Design the sliding coupling of a two-speed gearbox: it links a splined shaft to the low wheel, to the high wheel, or to neither. Datum is the low wheel's inner face; the high wheel's lies 23 mm away. Each wheel has six dogs, 3 mm high and 22° wide, whose flanks slope by 5°; they span radii of 17.8 to 22.7 mm on the low wheel and 12.5 to 15.7 mm on the high one. The shaft has a 21.6 mm core and six splines, 4.9 mm wide and 34 mm across, from 3.5 to 19.5 mm. A fork 4 mm thick, with prongs 40 mm apart, stands at 6 to 10 mm in low gear and moves 7 mm to high, with 60 N. Peak torque is 25 N m; shifting happens at 2.4 N m or less. Yearly need: 200.

The 7 mm stroke has to hold two engagements and a neutral. A length of 15.4 mm gives 2.7 mm of dog overlap in either gear, and 0.8 mm of air on both sides in the middle.

Each end carries six dogs, 22° wide, so 16° of every gap is free for dropping in. At 25 N m the smaller, high dogs would bear 25 / 0.0141 / 6 = 296 N each, about 39 MPa.

Shifting at 2.4 N m with a friction of 0.15 takes 24 N at the splines, and 7 N at the low dogs or 11 N at the high ones. That makes at most 35 N of the fork's 60 N.

Six slots, 5 mm wide and 34.6 mm across, run on the splines. The fork's groove is 4.2 mm wide and 39.2 mm across at its bottom, which leaves 2.3 mm over the middle of the slots and 2.1 mm over their corners. The sleeve is turned from 42CrMo4; the slots are broached and the dogs milled.

CAD program (OpenSCAD, mm):

```openscad
// Dog sleeve. Its origin lies on the shaft's axis at the tips of the low dogs, 0.3 mm from the datum in low gear; z runs toward the high wheel.

$fn = 96;
eps = 0.01;

DOGS = 6;
DOG_H = 3;
DOG_GAP = 38;
DOG_SLOPE = 5;
LOW_DOGS = [18, 22.5];
HIGH_DOGS = [12.7, 15.5];
SLOT_R = 17.3;
SPLINE_W = 5;
SLEEVE_LENGTH = 15.4;
FORK_T = 4;
FORK_R = 20;

bore = HIGH_DOGS[0];
rim = LOW_DOGS[1] + 0.2;
top = SLEEVE_LENGTH - DOG_H;
near = (SLEEVE_LENGTH - FORK_T - 0.2) / 2;
far = (SLEEVE_LENGTH + FORK_T + 0.2) / 2;

function polar(radius, angle) = radius * [cos(angle), sin(angle)];

// The space between a dog's flanks, which close in as z rises.
module flanks(reach) {
    half = 180 / DOGS - DOG_GAP / 2;
    shift = tan(DOG_SLOPE) / sin(half);
    translate([0, 0, DOG_H / 2])
        multmatrix([
            [1, 0, shift, 0],
            [0, 1, 0, 0],
            [0, 0, 1, 0],
            [0, 0, 0, 1]
        ])
            linear_extrude(DOG_H + 2, center = true)
                polygon([[0, 0], polar(reach, -half), polar(reach, half)]);
}

// A ring of dogs that taper toward their tips; the flanks are radial at half height, and a gap lies on +x.
// The roots sink into the sleeve by eps.
module dogs(inner, outer) {
    intersection() {
        rotate_extrude()
            translate([inner, -eps])
                square([outer - inner, DOG_H + eps]);
        for (k = [0 : DOGS - 1])
            rotate([0, 0, (k + 0.5) * 360 / DOGS])
                flanks(2 * outer);
    }
}

module sleeve() {
    difference() {
        rotate_extrude()
            polygon([
                [bore, DOG_H], [rim, DOG_H], [rim, near],
                [FORK_R - 0.4, near], [FORK_R - 0.4, far],
                [rim, far], [rim, top], [bore, top]
            ]);
        for (k = [0 : DOGS / 2 - 1])
            rotate([0, 0, k * 360 / DOGS])
                translate([-SLOT_R, -SPLINE_W / 2, 0])
                    cube([2 * SLOT_R, SPLINE_W, SLEEVE_LENGTH]);
    }
    translate([0, 0, DOG_H])
        mirror([0, 0, 1])
            dogs(LOW_DOGS[0], LOW_DOGS[1]);
    translate([0, 0, top])
        dogs(HIGH_DOGS[0], HIGH_DOGS[1]);
}

sleeve();
```
